A robot's link from shoulder to elbow. Datum: shoulder axis and mid-plane; x forward, y sideways, z toward the elbow.

1. Shoulder reducer: 290 mm spigot, face at y −25, 18 M16 on 230 mm (three sixes, 15° apart), 10,320 N m peak.
2. Elbow reducer at z 1,150: 220 mm spigot, face at y −232, 18 M12 threads on 180 mm, 9,310 N m peak. Both enter from +y.
3. Balancer crank pin: 49.98 mm, at x −110, z 9, seated from y −114 to −56; 38 kN pull at y −135.
4. At y −274: conduit guide, two M8 at x 26 and 54, z 505; elbow cover, 230 mm spigot, six M6 on 266 mm.
5. Stops: lug at radius 254, y 7, 24° to 38° ahead; two elbow pads, y −117, faces at radius 177, 100° and 124° below forward.
6. 800 yearly; one scarce mill takes its length.

Its own weight loads the shoulder, so the arm is aluminium A356, sand cast round cores. The two reducer faces lie 207 mm apart sideways, so the load twists the arm as well as bending it. A closed box resists both. Its walls are about 20 mm; at mid-length it is roughly 206 by 207 mm, and the peak elbow torque bends it at about 12 MPa.

Both reducer seats open the same way, so a router cuts them in one set-up with the arm laid diagonally. Only the pin's seat goes to the large mill, because it must hold a press fit: 49.94 mm, 0.04 tight, 58 mm deep in a 120 mm boss.

The M16 screws get 32 mm of thread, twice their diameter, since aluminium threads are weak. The M12 screws pass through a 28 mm floor and need hardened washers under their heads. Cast lugs carry the stops.

The model, in FreeCAD:

```python
"""Lower arm."""

import math
import FreeCAD as App
import Part
from FreeCAD import Vector

LOWER_ARM = 1150
ELBOW_RANGE = (-54, 190)  # from square to the lower arm; with the lean, -130 to +250 against the horizon
STOCK = 3  # on cast faces that are machined
SEAT_PLAY = 0.06  # on a milled seat, since the spigot in it is bought
FIT = 0.02
LEAD = 0.8  # lead-in chamfer
DRAFT = 1.5
COARSE = {3: 0.5, 4: 0.7, 6: 1, 8: 1.25, 10: 1.5, 12: 1.75, 16: 2, 20: 2.5, 24: 3}  # ISO 261
CLEAR = {3: 3.4, 4: 4.5, 6: 6.6, 8: 9, 10: 11, 12: 13.5, 16: 17.5}  # ISO 273, medium
GREASE = 10
XZ = App.Placement(Vector(0, 0, 0), App.Rotation(Vector(1, 0, 0), 90))


class Bolts:
    """Bolts of one size, with the levels under the heads and where the thread begins."""

    def __init__(self, m, length, spots, head, face):
        self.m, self.length, self.spots, self.head, self.face = m, length, spots, head, face


def on_x(y=0, z=0):
    return App.Placement(Vector(0, y, z), App.Rotation(Vector(1, 1, 1), 120))


def on_y(x=0, z=0):
    return App.Placement(Vector(x, 0, z), App.Rotation(Vector(1, 0, 0), -90))


def back(at):
    return at * App.Placement(Vector(0, 0, 0), App.Rotation(Vector(1, 0, 0), 180))


def offset(at, d):
    return at * App.Placement(Vector(0, 0, d), App.Rotation())


def polar(r, angle, centre=(0, 0)):
    return centre[0] + r * math.cos(math.radians(angle)), centre[1] + r * math.sin(math.radians(angle))


def circle_of(count, d, first=0):
    return [polar(d / 2, first + 360 * k / count) for k in range(count)]


def corners_of(w, h, r=None, centre=(0, 0)):
    return [(centre[0] + i * w / 2, centre[1] + j * h / 2, *([r] if r else [])) for i, j in ((-1, -1), (1, -1), (1, 1), (-1, 1))]


def sign(v):
    return 1 if v > 0 else -1


SHOULDER_REDUCER, ELBOW_REDUCER = 290, 220  # diameters of their output spigots
MARK = (4, 1)  # zero marks: two drilled dots stand in line when the axis is at zero
PAD, PAD_PLATE, OVERRUN = (48, 36, 18), 4, 1.5  # the stop pads of shoulder and elbow, met so many degrees past each end of the range
PAD_BOLTS = Bolts(6, 16, [(-13, -7), (13, 7)], PAD_PLATE, 0)
SHOULDER_OUT_Y = -25
SHOULDER_OUT = Bolts(16, 130, [polar(115, a + 15 * (k - 2.5)) for a in (5, 125, 245) for k in range(6)], 98, 0)  # through the carrier, from the motor's side
STOP_LUG = (24, 38)
BALANCER_Y = -135
CRANK = (-110, 9)
EYE_BEARING = (50, 80, 40)
EYE_FLOAT = 1
CRANK_PIN_D = EYE_BEARING[0] - FIT
CRANK_GRIP = 0.04
CRANK_SEAT, CRANK_BOSS_Y, CRANK_FLOOR_Y = CRANK_PIN_D - CRANK_GRIP, BALANCER_Y + EYE_BEARING[2] / 2 + EYE_FLOAT, -56
CRANK_BOSS_D, CRANK_CORE = 120, 44  # the boss ends 4 mm proud of the hub's rim
CRANK_BOLT = Bolts(10, 70, [(0, 0)], CRANK_FLOOR_Y - 53, CRANK_FLOOR_Y)
CRANK_AXIS = on_y(*CRANK)
ARM_ROWS = [  # z, rear and front x, outer and inner y, rear chamfer
    (185, -58, 166, -270, -22, 16), (285, -20, 176, -270, -22, 12), (390, -24, 178, -270, -24, 14), (495, -42, 163, -270, -36, 20), (600, -64, 142, -273, -66, 28),
    (705, -84, 126, -279, -102, 32), (810, -97, 115, -284, -131, 34), (910, -104, 110, -284, -140, 34), (1010, -112, 120, -277, -139, 32), (1110, -126, 141, -268, -139, 28)]
ARM_WALL, ARM_CHAMFERS = 20, (48, 22)
ARM_CORE_R, ARM_CORE_OVER = 22, 4  # the core's rear corners: their least radius, and how far it exceeds the chamfer outside, so that the wall stays even
HUB_D, HUB_Y, DISH_Y = 320, (-110, -20), -76
ARM_NECK, NECK_Y = [(-44, 230), (-52, 150, 60), (-30, -135, 30), (75, -135, 100), (150, -30, 150), (168, 230)], (-166, -27)  # the box runs on over the hub; from about z 66 to 104 its rear is open to the dish
NECK_WEB, NECK_ROOM = [(-140, 60), (0, 60), (0, 215), (-42, 215)], [(-27, 74, 16), (58, 62, 20), (78, 0, 120), (62, -64, 90), (20, -112, 5), (64, -112, 50), (126, -22, 110), (136, 240), (-10, 240), (-27, 205, 40)]
DISH, DISH_D = on_y(-55), 215  # the room of the balancer's eye
SEAT_RECESS, HUB_PORTS, ELBOW_PORTS = (124, 8), [(-24, 36), (24, -36)], [(-46, 0), (46, 0)]  # cast into both reducer seats, it joins the grease ports to the carrier's bore
ELBOW_HUB_D, ELBOW_HUB_Y, ELBOW_OUT_Y = 300, (-274, -135), -232
ELBOW_RAW_Y = ELBOW_HUB_Y[0] - 14  # clear of the casting's belly and gate
ARM_TOP = on_y(0, LOWER_ARM)
ELBOW_OUT = Bolts(12, 50, circle_of(18, 180), -28, 0)  # on washers
ELBOW_RECESS = 230
FIXTURE_HOLES = circle_of(12, 245, 15)  # under the cover
ELBOW_COVER_BOLTS = Bolts(6, 16, circle_of(6, 266), ELBOW_HUB_Y[0] - 4, ELBOW_HUB_Y[0])
CORE_HOLE = (0, 728, 44)
GUIDE_Z = (479.6, 530.4)
GUIDE_PAD_Y = ELBOW_HUB_Y[0]
CONDUIT_X = 40
GUIDE, GUIDE_BOX = on_y(CONDUIT_X, sum(GUIDE_Z) / 2), (-50, -34, 74, 34)
GUIDE_FOOT_BOLTS = Bolts(8, 70, [(-14, 0), (14, 0)], GUIDE_PAD_Y - 56, GUIDE_PAD_Y)
ELBOW_STOP_R, ELBOW_STOP_Y, ANVIL_ANGLE = 177, -117, 44.5  # a lug on the arm carries two pads; they meet anvils of the housing, above and below the forearm's line
ELBOW_STOP_ANGLES = (ELBOW_RANGE[0] - OVERRUN - ANVIL_ANGLE, ELBOW_RANGE[1] + OVERRUN + ANVIL_ANGLE - 360)


def outline(corners, at=App.Placement()):
    """A face through corners (u, v) or (u, v, radius)."""
    p, runs = [Vector(c[0], c[1], 0) for c in corners], []
    for a, b, c, given in zip(p[-1:] + p, p, p[1:] + p[:1], corners):
        if len(given) < 3:
            runs.append([b])
            continue
        u, v = (a - b).normalize(), (c - b).normalize()
        half = u.getAngle(v) / 2
        reach = given[2] / math.tan(half)
        runs.append([b + u * reach, b + (u + v).normalize() * (given[2] / math.sin(half) - given[2]), b + v * reach])
    edges = []
    for run, after in zip(runs, runs[1:] + runs[:1]):
        if len(run) > 1:
            edges.append(Part.Arc(*run).toShape())
        edges.append(Part.LineSegment(run[-1], after[0]).toShape())
    face = Part.Face(Part.Wire(edges))
    face.Placement = at
    return face


def outward(solid):
    """The solid with its faces turned outward."""
    if solid.Volume < 0:
        solid.reverse()
    return solid


def spin(points, at=App.Placement(), seam=0):
    """Turns an outline (d, z) or (d, z, radius); the seam is best laid where the face gets covered or cut away."""
    start = at * App.Placement(Vector(0, 0, 0), App.Rotation(Vector(0, 0, 1), seam)) * XZ
    face = outline([(p[0] / 2, *p[1:]) for p in points], start)
    return outward(face.revolve(at.Base, at.Rotation.multVec(Vector(0, 0, 1)), 360))


def boss(d, z0, z1, at=App.Placement(), taper=0):
    end = d - 2 * abs(z1 - z0) * math.tan(math.radians(taper))
    return spin([(0, z0), (d, z0), (end, z1), (0, z1)], at)


def prism(corners, z0, z1, at=App.Placement()):
    return outward(outline(corners, offset(at, z0)).extrude(at.Rotation.multVec(Vector(0, 0, z1 - z0))))


def slab(corners, y0, y1):
    """An outline in x and z, from y0 to y1."""
    return prism(corners, -y0, -y1, XZ)


def loft(sections, ruled=False):
    return Part.makeLoft([s.OuterWire for s in sections], True, ruled, False, 8)


def drafted(w, h, r, centre, z0, z1, at, edge):
    """A block that narrows from z0 to z1 by the draft, with its far edge rounded."""
    by = abs(z1 - z0) * math.tan(math.radians(DRAFT))
    block = loft([outline(corners_of(w, h, r, centre), offset(at, z0)), outline(corners_of(w - 2 * by, h - 2 * by, r - by, centre), offset(at, z1))], True)
    to_local = at.inverse()
    return block.makeFillet(edge, [e for e in block.Edges if abs(to_local.multVec(e.CenterOfMass).z - z1) < 0.1])


def pilot(d, pitch):
    """The stock drill that goes before a tap."""
    d = d - pitch
    return round(d + 0.01, 1) if d < 13 else round(2 * d - 0.01) / 2


def seat(at, d, mouth, floor, fit=False, island=0):
    """The cutter of a round seat; island: left standing."""
    way = sign(floor - mouth)
    rim = [(d + 2 * LEAD, mouth), (d, mouth + way * LEAD)] if fit else [(d, mouth)]
    return spin([(island, mouth), *rim, (d, floor), (island, floor)], at)


def holes(at, spots, d, mouth, floor, kind="drill", pitch=0):
    """The cutters of equal holes."""
    depth, way = abs(floor - mouth), sign(floor - mouth)
    points = [(0, 0), (d, 0), (d, depth), (0, depth)]
    if kind == "dot":
        points = [(0, -1), (d, -1), (d, depth), (0, depth + 0.3 * d)]
    if kind == "tap":
        core, end = pilot(d, pitch), depth + 2 * pitch
        points = [(0, 0), (d, 0), (d, depth), (core, depth), (core, end), (0, end + 0.3 * core)]
    points = [(w, mouth + way * z) for w, z in points]
    return [spin(points, at * App.Placement(Vector(x, y, 0), App.Rotation())) for x, y in spots]


def tapped(b, at, through=None):
    """The threads that the bolts b go into; through: the thickness of a wall that is tapped right through."""
    depth = through or math.ceil(b.length - abs(b.face - b.head) + 1.5 * COARSE[b.m])
    return holes(at, b.spots, b.m, b.face, b.face + sign(b.face - b.head) * depth, "drill" if through else "tap", COARSE[b.m])


def passing(b, at):
    return holes(at, b.spots, CLEAR[b.m], b.head, b.face)


def port(at, spots, mouth, floor):
    return holes(at, spots, GREASE, mouth, floor)


def zero_mark(at, skin):
    return holes(at, [(0, 0)], MARK[0], skin, skin - MARK[1], "dot")


def elbow_pad(way, angle):
    """The seat of a stop pad on the elbow's lug."""
    (x, z), (c, s) = polar(ELBOW_STOP_R, angle), polar(1, angle)
    turn = App.Rotation(Vector(c, 0, s), Vector(0, way, 0), Vector(-way * s, 0, way * c), "ZXY")
    return offset(App.Placement(Vector(x, ELBOW_STOP_Y, LOWER_ARM + z), turn), -PAD[2])


ARM_SHOULDER, ARM_ELBOW = offset(on_y(), SHOULDER_OUT_Y), offset(ARM_TOP, ELBOW_OUT_Y)
ELBOW_PADS = [elbow_pad(way, a) for way, a in zip((1, -1), ELBOW_STOP_ANGLES)]
ARM_JIG = [port(ARM_SHOULDER, HUB_PORTS, DISH_Y - SHOULDER_OUT_Y, -SEAT_RECESS[1]), port(ARM_ELBOW, ELBOW_PORTS, ELBOW_OUT.head - STOCK, -SEAT_RECESS[1]),
           holes(ARM_TOP, FIXTURE_HOLES, CLEAR[6], ELBOW_RAW_Y, ELBOW_OUT_Y + 5)]
ARM_INNER = [seat(at, d + SEAT_PLAY, 5, 0, True, SEAT_RECESS[0] - 8) for at, d in ((ARM_SHOULDER, SHOULDER_REDUCER), (ARM_ELBOW, ELBOW_REDUCER))]
u0, v0, u1, v1 = GUIDE_BOX
ARM_OUTER = [seat(ARM_TOP, ELBOW_HUB_D - 2, ELBOW_RAW_Y, ELBOW_HUB_Y[0]), seat(ARM_TOP, ELBOW_RECESS, ELBOW_HUB_Y[0], ELBOW_OUT_Y + ELBOW_OUT.head, True, 140),
             prism([(u0, v0), (u1, v0), (u1, v1), (u0, v1)], GUIDE_PAD_Y - STOCK, GUIDE_PAD_Y, GUIDE), seat(CRANK_AXIS, CRANK_BOSS_D + 6, CRANK_BOSS_Y - STOCK, CRANK_BOSS_Y)]
CRANK_BORE = seat(CRANK_AXIS, CRANK_SEAT, CRANK_BOSS_Y, CRANK_FLOOR_Y, True)
ARM_HOLES = [tapped(SHOULDER_OUT, ARM_SHOULDER), passing(ELBOW_OUT, ARM_ELBOW), tapped(ELBOW_COVER_BOLTS, ARM_TOP),
             tapped(GUIDE_FOOT_BOLTS, GUIDE, 27), *(tapped(PAD_BOLTS, at) for at in ELBOW_PADS), tapped(CRANK_BOLT, CRANK_AXIS),
             zero_mark(on_x(HUB_Y[1] - 10), HUB_D / 2), zero_mark(back(on_x(ELBOW_HUB_Y[1] - 10, LOWER_ARM)), ELBOW_HUB_D / 2)]


def arm_section(row, wall=0):
    """A chamfered box whose sides lean in from the parting at x = 0."""
    z, x0, x1, y0, y1, rear = row
    (outer, inner), lean = ARM_CHAMFERS, math.tan(math.radians(DRAFT))
    level = App.Placement(Vector(0, 0, z), App.Rotation())
    if wall:
        corner = max(ARM_CORE_R, rear + ARM_CORE_OVER)
        return outline([(x0 + wall, y0 + wall + 2, corner), (x1 - outer - 8, y0 + wall + 2, 12), (x1 - wall, y0 + outer + 12, 12), (x1 - wall, y1 - wall - 2, 18), (x0 + wall, y1 - wall - 2, corner)], level)
    return outline([(0, y0), (x1 - outer, y0 + lean * (x1 - outer), 20), (x1, y0 + outer + 4, 20), (x1, y1 - inner - 4, 24), (x1 - inner, y1 - lean * (x1 - inner), 24),
                    (0, y1), (x0 + rear, y1 + lean * (x0 + rear), rear), (x0, y1 - rear - 2, rear), (x0, y0 + rear + 2, rear), (x0 + rear, y0 - lean * (x0 + rear), rear)], level)


def halved(rows):
    """Rows with one more between each two, on a fair curve."""
    ends = [[2 * a - b for a, b in zip(*pair)] for pair in (rows[:2], rows[:-3:-1])]
    r = [ends[0], *rows, ends[1]]
    return [row for four in zip(r, r[1:], r[2:], r[3:]) for row in (four[1], [(9 * (b + c) - a - d) / 16 for a, b, c, d in zip(*four)])] + rows[-1:]


def arm_room():
    """The hollow of the lower arm, cut off level short of both hubs."""
    room = loft([arm_section(row, ARM_WALL) for row in halved(ARM_ROWS)])
    z0, z1 = ARM_ROWS[0][0] + 28, LOWER_ARM - ELBOW_HUB_D / 2 - 2
    return room.common(Part.makeBox(800, 800, z1 - z0, Vector(-400, -400, z0)))


def arm_skin():
    lug = [polar(r, 90 - a) for r, a in ((238, STOP_LUG[0]), (238, STOP_LUG[1]), (272, STOP_LUG[1]), (276, sum(STOP_LUG) / 2), (272, STOP_LUG[0]))]
    elbow_lug = [(p.x, p.z) for at, way in zip(ELBOW_PADS, (1, -1)) for p in (at.multVec(Vector(s * way * (PAD[0] / 2 + 1), 0, 0)) for s in (-1, 1))]
    neck = slab(ARM_NECK, *NECK_Y)
    neck = neck.makeFillet(20, [e for e in neck.Edges if e.BoundBox.YLength < 1 and e.CenterOfMass.z < ARM_NECK[0][1] - 1])
    arm = loft([arm_section(row) for row in halved(ARM_ROWS)])
    for part in (
        spin([(0, HUB_Y[0]), (HUB_D, HUB_Y[0], 8), (HUB_D, HUB_Y[1], 3), (0, HUB_Y[1])], on_y(), -80),
        neck,
        slab(NECK_WEB, HUB_Y[0] + 2, HUB_Y[1] - 10),
        prism([(NECK_Y[0] + 8, 140), (NECK_Y[0] - 4, 181, 30), (NECK_Y[0] - 70, 190), (NECK_Y[0] + 8, 200)], -28, 140, on_x()),  # blends the neck into the box
        spin([(0, ELBOW_HUB_Y[0] - STOCK), (ELBOW_HUB_D - 6, ELBOW_HUB_Y[0] - STOCK), (ELBOW_HUB_D, ELBOW_HUB_Y[0] + 4, 6), (ELBOW_HUB_D, ELBOW_HUB_Y[1], 3), (0, ELBOW_HUB_Y[1])], ARM_TOP, 80),
        loft([outline([*lug[:3], (lug[2][0], 350), polar(380, 90 - STOP_LUG[0])], offset(XZ, 52)), outline(lug, offset(XZ, -48))], True),
        prism([(-46, -28, 4), (-CONDUIT_X, -31), (70, -27, 4), (70, 27, 4), (-CONDUIT_X, 31), (-46, 28, 4)], GUIDE_PAD_Y - STOCK, GUIDE_PAD_Y + 12, GUIDE),
        slab(elbow_lug, ELBOW_HUB_Y[1] - 22, ELBOW_STOP_Y + PAD[1] / 2),
        drafted(30, 56, 5, (-246, LOWER_ARM - 26), 125, ELBOW_HUB_D / 2 + 4, on_x(), 2),
    ):
        arm = arm.fuse(part)
    return arm.removeSplitter()


def arm_casting():
    crank = spin([(0, CRANK_FLOOR_Y), (CRANK_BOSS_D + 16, CRANK_FLOOR_Y), (CRANK_BOSS_D + 16, DISH_Y), (CRANK_BOSS_D + 3, DISH_Y, 5), (CRANK_BOSS_D, CRANK_BOSS_Y - STOCK), (0, CRANK_BOSS_Y - STOCK)], CRANK_AXIS, 180)
    crank = crank.common(boss(HUB_D, CRANK_FLOOR_Y, CRANK_BOSS_Y - STOCK, on_y()))
    arm = arm_skin()
    for hollow in (
        arm_room(),
        spin([(0, NECK_Y[0] - 9), (DISH_D + 4, NECK_Y[0] - 9), (DISH_D, DISH_Y, 12), (0, DISH_Y)], DISH, 180),
        slab(corners_of(100, 170, centre=(-HUB_D / 2, 0)), NECK_Y[0], DISH_Y),
        slab(NECK_ROOM, NECK_Y[0] + ARM_WALL + 2, DISH_Y - 1),
    ):
        arm = arm.cut(hollow)
    arm = arm.removeSplitter().fuse(crank).removeSplitter()
    for hollow in (
        boss(CRANK_CORE, CRANK_BOSS_Y - STOCK, CRANK_FLOOR_Y - STOCK, CRANK_AXIS),
        boss(SHOULDER_REDUCER - 2 * STOCK, STOCK, 6, ARM_SHOULDER),
        spin([(0, STOCK), (214, STOCK), (214, 5), (260, 5, 3), (262, 100), (0, 100)], ARM_ELBOW),
        boss(ELBOW_RECESS - 2 * STOCK, ELBOW_OUT.head - STOCK, -50, ARM_ELBOW),
        boss(CORE_HOLE[2], -300, -90, on_y(*CORE_HOLE[:2])),
        *(boss(SEAT_RECESS[0], STOCK + 1, -SEAT_RECESS[1], at, 10) for at in (ARM_SHOULDER, ARM_ELBOW)),
    ):
        arm = arm.cut(hollow)
    return arm.removeSplitter()


arm = arm_casting()
for tool in (*ARM_JIG, *ARM_INNER, *ARM_OUTER, CRANK_BORE, *ARM_HOLES):
    arm = arm.cut(tool)

result = arm.removeSplitter()
Part.show(result)
```
